- Holds the rear bearing of a fast hollow shaft inside a robot's elbow.
- Datum: the shaft's axis and two flat ledges in the housing, which start 34 mm to each side of it.
- Ledges: M5 threads at (±45, 0), Ø4 dowels at (±53, -6). The walls are 118 mm apart.
- Bearing: 50 × 65 × 7 mm, already tight on the shaft; its outer ring must be free to slide.
- The shaft's toothed end, Ø48, follows the bearing. Its belt runs from 13 mm behind the ledges.
- A pulley turns above the shaft; its rim comes down to 42 mm above the axis.
- A cable holder stands on the part under the same M5 screws. A tie bracket needs two M4 threads at (36, 14) and (52, 14).
- Load: about 400 N of belt pull, at up to 2,300 rpm.
- 800 a year.

The belt pulls in the plane of the ledges, where a flat plate is stiffest. So the bridge is laser-cut from 9.53 mm 6061-T6, thin enough to stay clear of the belt at 13 mm. Bearing seat, holes and slot are milled in one set-up, which keeps them true to each other.

Round the bearing the plate is Ø75, leaving 5 mm of wall and staying below the pulley. The seat is Ø65.02 and 7.4 deep, so the outer ring slides with 0.4 mm of end play. Behind it a Ø60 hole lets the toothed end pass.

The arms span 116 mm. They rise to 22 above the axis, where the tie bracket's threads need metal.

M5 screws in 5.5 mm holes can't locate the bearing, so dowels do. One enters a reamed hole and the other a slot that points to it. The distance between the dowels then needn't match exactly.

The part in CadQuery (millimetres):

```python
"""Bearing bridge."""

import cadquery as cq


def pair(x, y=0):
    return [(-x, y), (x, y)]


CLEAR = {3: 3.4, 4: 4.5, 5: 5.5, 6: 6.6, 8: 9, 10: 11, 12: 13.5, 14: 15.5}
SLIDE = 0.02
FLOAT = 0.4
PIN = 4
PIN_SLOT = (6, PIN + SLIDE)  # long and wide (4 F8)
BEARINGS = {"6815": (75, 95, 10), "6810": (50, 65, 7), "6816": (80, 100, 10)}
BRACKET_HOLES = pair(8)
BRIDGE_THICK, BRIDGE_D, BRIDGE_ARM, BRIDGE_RISE, BRIDGE_SCREWS = 9.53, 75, (116, 26), 9, pair(45)
BRIDGE_BRACKET, BRIDGE_PINS = (44, 14), pair(53, -6)

# shaft hole and bearing seat, with a lead-in at the face
shaft_r = 60 / 2
seat_r = (BEARINGS["6810"][1] + SLIDE) / 2
seat_depth = BEARINGS["6810"][2] + FLOAT
lead = 0.5
bore = (
    cq.Workplane("XZ")
    .polyline([
        (0, 0),
        (seat_r + lead, 0),
        (seat_r, lead),
        (seat_r, seat_depth),
        (shaft_r, seat_depth),
        (shaft_r, BRIDGE_THICK),
        (0, BRIDGE_THICK),
    ])
    .close()
    .revolve(360, (0, 0), (0, 1))
)

arm = (
    cq.Workplane("XY")
    .center(0, BRIDGE_RISE / 2)
    .rect(BRIDGE_ARM[0], BRIDGE_ARM[1] + BRIDGE_RISE)
    .extrude(BRIDGE_THICK)
)

bridge = (
    cq.Workplane("XY")
    .circle(BRIDGE_D / 2)
    .extrude(BRIDGE_THICK)
    .union(arm)
    .edges("|Z")
    .fillet(5.5)
    .cut(bore)
)

result = (
    bridge.copyWorkplane(cq.Workplane("XY", origin=(0, 0, BRIDGE_THICK)))
    # screws
    .pushPoints(BRIDGE_SCREWS)
    .hole(CLEAR[5])
    # dowel
    .pushPoints([BRIDGE_PINS[0]])
    .hole(PIN)
    # dowel slot
    .pushPoints([BRIDGE_PINS[1]])
    .slot2D(*PIN_SLOT)
    .cutThruAll()
    # bracket screws
    .pushPoints([(BRIDGE_BRACKET[0] + x, BRIDGE_BRACKET[1] + y) for x, y in BRACKET_HOLES])
    .hole(4)
)
```
